Outer body of a calf stall's drinking head. Datum: middle of its lower rear edge; y negative toward the calf, z up.

- Slides between posts 360 mm apart.
- From behind, a carrier with a body 244 × 670 mm enters, centred at z 370; M5 screws at x ±143, z 60 and 680.
- The teat passes at z 460, through 50 mm at y −40; its tip reaches y −144. The muzzle needs room round it. Lamp and nozzle, M8, at x ±40, z 478.
- M22 lamp on top at y −55; M22 button on the right at y −90, z 620.
- Floor holes (x, y): 12.5 mm at (20, −22); 16.5 at (40, −26), (0, −80), (135, −70), (135, −110); 21.5 at (90, −26).
- Dribble leaves by a 14 mm drain.
- A kick panel's rear face stands at y −488; no hoof may get between.
- Butting, washing, frost. 600 a year.

This is a large hollow skin with a deep dent, needed 600 times a year. Rotational moulding makes it in one piece with a cheap tool. HDPE stays tough in frost, and a 5 mm wall yields to butting instead of cracking.

The body is 330 mm wide, 15 mm clear of each post, and 750 mm high. Its upper part is only 130 mm deep. Below, an apron reaches out to 481 mm, 7 mm short of the kick panel, and its sloping top sheds dirt.

The muzzle goes into a cone, 190 mm across at the mouth and 120 mm at its floor, 90 mm deep. The teat's tip stands 14 mm proud of the mouth, where a calf finds it. The drain hole is in the cone's lower wall.

A rear opening of 250 × 690 mm is routed out for the carrier. Its four screws go into brass inserts in 6 mm holes, as HDPE holds threads poorly. The remaining holes are drilled in a jig.

The model, in CadQuery:

```python
"""Teat housing."""

from math import atan2, cos, sin, tan
import cadquery as cq

ROTO_WALL = 5
INSERT_HOLE = 6
PANEL_HOLE = 22.5
SOCKET_HOLE = 16.5
HOUSING_W, HOUSING_H, TOWER_D, HOUSING_R = 330, 750, 130, 12
KNEE_Z, NOSE_Z, APRON_D = 287, 115, 481
TEAT_Z, RECESS_MOUTH, RECESS_FLOOR, RECESS_DEPTH, TEAT_HOLE = 460, 190, 120, 90, 50
LAMP_Y = -55
OPENING_W, OPENING_H, OPENING_R, CARRIER_MID = 250, 690, 8, 370  # service opening
BUTTON_Y, BUTTON_Z = -90, 620  # training button
CARRIER_SCREWS = [(x, z) for x in (-143, 143) for z in (60, 680)]
LIGHT_AT, NOZZLE_AT, NOSE_THREAD = (-40, 478), (40, 478), 8
SALIVA_IN = 30
SALIVA_D = 14
SALIVA_OUT = (0, -80)
MILK_IN, PUMP_OUT, WATER_IN, POWER_IN, CELL_IN = (40, -26), (20, -22), (90, -26), (135, -70), (135, -110)  # in the housing's floor
FLOOR_HOLES = {12.5: [PUMP_OUT], SOCKET_HOLE: [MILK_IN, SALIVA_OUT, POWER_IN, CELL_IN], 21.5: [WATER_IN]}  # drains, M16 gland, sockets and G1/2 inlet
EDGE_R = 7


def circles(d, places, depth, plane="XY", offset=0):
    return cq.Workplane(plane).workplane(offset=offset).pushPoints(places).circle(d / 2).extrude(depth)


CENTRE = [(0, 0)]
RECESS_LEAN = atan2((RECESS_MOUTH - RECESS_FLOOR) / 2, RECESS_DEPTH)
SALIVA = cq.Plane(
    origin=(0, SALIVA_IN - TOWER_D, TEAT_Z - RECESS_MOUTH / 2 + SALIVA_IN * tan(RECESS_LEAN)),
    xDir=(1, 0, 0),
    normal=(0, -sin(RECESS_LEAN), cos(RECESS_LEAN)),
)


def housing_body(inset):
    """The housing's outside, or with inset the room in it."""
    half = HOUSING_W / 2 - inset
    side = (
        cq.Workplane("YZ", origin=(-half, 0, 0))
        .polyline([(0, 0), (0, HOUSING_H), (-TOWER_D, HOUSING_H), (-TOWER_D, KNEE_Z), (-APRON_D, NOSE_Z), (-APRON_D, 0)])
        .close()
    )
    if inset:
        side = side.offset2D(-inset, "intersection")
    body = side.extrude(2 * half)

    knee = cq.Vector(0, -TOWER_D, KNEE_Z)
    from_knee = lambda e: (e.Center() - knee).Length
    body = body.edges("|X").sort(from_knee)[1:].fillet(HOUSING_R + 2 - inset)
    body = body.edges("|X").sort(from_knee)[0].fillet(HOUSING_R + inset)
    body = body.faces("<X or >X").edges().fillet(HOUSING_R - inset)

    mouth, depth = RECESS_MOUTH / 2 + inset / cos(RECESS_LEAN), RECESS_DEPTH + inset
    recess = cq.Solid.makeCone(
        mouth, mouth - depth * tan(RECESS_LEAN), depth, cq.Vector(0, -TOWER_D, TEAT_Z), cq.Vector(0, 1, 0)
    )
    body = body.cut(cq.Workplane(obj=recess))
    rims = lambda: body.edges("%CIRCLE").filter(lambda e: e.radius() > TEAT_HOLE).sort(lambda e: e.Center().y)
    body = rims()[0].fillet(EDGE_R - inset)
    body = rims()[-1].fillet(EDGE_R + inset)
    return body


opening = (
    cq.Workplane("XZ", origin=(0, 0, CARRIER_MID))
    .rect(OPENING_W, OPENING_H)
    .extrude(ROTO_WALL)
    .edges("|Y")
    .fillet(OPENING_R)
)
floor = TOWER_D - RECESS_DEPTH

housing = (
    housing_body(0)
    .cut(housing_body(ROTO_WALL))
    .cut(opening)
    .cut(circles(INSERT_HOLE, CARRIER_SCREWS, ROTO_WALL, "XZ"))
    .cut(circles(TEAT_HOLE, [(0, TEAT_Z)], -ROTO_WALL, "XZ", floor))
    .cut(circles(NOSE_THREAD + 2, [LIGHT_AT, NOZZLE_AT], -ROTO_WALL, "XZ", floor))
    .cut(circles(SALIVA_D, CENTRE, 4 * ROTO_WALL, SALIVA, -2 * ROTO_WALL))
    .cut(circles(PANEL_HOLE, [(0, LAMP_Y)], -ROTO_WALL, "XY", HOUSING_H))
    .cut(circles(PANEL_HOLE, [(BUTTON_Y, BUTTON_Z)], -ROTO_WALL, "YZ", HOUSING_W / 2))
)
for d, places in FLOOR_HOLES.items():
    housing = housing.cut(circles(d, places, ROTO_WALL))

result = housing
```
